A 10 kg battery slides into a robot from the rear on two runners. Something removable must keep it from sliding out again. It presses on a foam pad stuck to the pack's rear face.

Take the middle of that face, at the floor plate's top, as datum.
- The pad is 64 mm wide and reaches from 6 to 20 mm up. It should be squeezed to 4.2 mm.
- The 4 mm plate has two tapped M6 holes, 62 mm to each side and 10.2 mm behind the face.
- The runners leave 140 mm between them.
- The pack's handle hangs 62 mm up.
- The next bracket starts 32 mm behind the face.

The hardest start, 4 m/s², makes the pack push with 40 N. A technician removes the piece with an ordinary key. 600 a year, indoors.

A plain steel bar does this: sawn from 12 × 20 mm flat, drilled twice, tumbled and zinc plated. It needs only a drilling jig.

The height of 20 mm backs the whole pad. With the front face 4.2 mm behind the pack and the holes 10.2 mm behind it, the holes lie 6 mm into the bar, so 12 mm of thickness puts them on its middle. That also carries the 10 mm head of an M6 cap screw. The length of 138 mm leaves 1 mm to each runner and 7 mm beyond each hole's centre.

As a beam between the screws it sees 40 N × 124 mm / 4 = 1.24 N m from the pack at the hardest start. Over 480 mm³ that is under 3 MPa, so fit and not strength sets the section. The holes are 6.6 mm, which gives the screws room to find the plate's threads.

The model, in CadQuery:

```python
"""Battery stop. The origin is the middle of its underside, on the floor plate and 10.2 mm behind the pack's rear face."""

import cadquery as cq

STOP_BAR = (138, 12, 20)
STOP_BAR_PITCH = 124
CLEAR = {3: 3.4, 4: 4.5, 5: 5.5, 6: 6.6, 8: 9}  # clearance holes

result = (
    cq.Workplane("XY")
    .box(*STOP_BAR, centered=(True, True, False))
    .faces(">Z")
    .workplane(origin=(0, 0, STOP_BAR[2]))
    .rarray(STOP_BAR_PITCH, 1, 2, 1)
    .hole(CLEAR[6])
)
```
